- A boom arm, 10 mm thick, swings between two fixed plates whose inner faces are 40 mm apart. This part fills the gap on one side of the arm and keeps the arm in the middle. Two are used at each pivot.
- Through the middle runs a fixed sleeve, 19.84 mm in diameter. The arm turns on it with a plain bush of 22 mm outside diameter, flush with the arm's faces.
- Motion: 27 degrees, slow, a few times per tower.
- Sideways load: at most the boom's own weight, 160 N.
- It must not clamp the arm or need grease. Rain and grit reach it.
- The trolleys take 40 a year.

The gap on each side is (40 - 10) / 2 = 15 mm. I make the ring 14.6 mm long, so the two leave 0.8 mm of play in total and the arm stays free when the plates are drawn up on the sleeve.

The part rubs dry on metal, so it is acetal, turned from bar. The bore is 21 mm. It hangs loosely on the 19.84 mm sleeve and does not grip it if the plastic swells.

The outside is 25 mm, because the ring has to reach past the 22 mm bush and bear on the arm itself. If it pressed only on the bush, it could push it out of its seat. About 111 mm² of its face bears on the arm, so even the boom's whole weight gives only 1.4 MPa.

The model, in build123d:

```python
"""Pivot spacer."""

from build123d import *

BAR = 40
SPACER_PLAY = 0.4
ARM = 10


def polygon(points, plane=Plane.XY, corner=fillet):
    """A sketch through points; a third number rounds that corner."""
    with BuildSketch(plane) as sketch:
        Polygon(*[p[:2] for p in points], align=None)
        for u, v, size in (p for p in points if len(p) == 3):
            corner(sketch.vertices().sort_by_distance((u, v))[0], size)
    return sketch.sketch


def turned(*points):
    """Half a section about z, through (diameter, z) points; a third number chamfers that corner."""
    return polygon([(d / 2, *rest) for d, *rest in points], Plane.XZ, chamfer)


outer = 25
bore = 21
length = (BAR - ARM) / 2 - SPACER_PLAY
edge = 0.0

with BuildPart() as part:
    corner = (edge,) if edge else ()
    revolve(turned((bore, 0), (outer, 0, *corner), (outer, length, *corner), (bore, length)), Axis.Z)

result = part.part
```
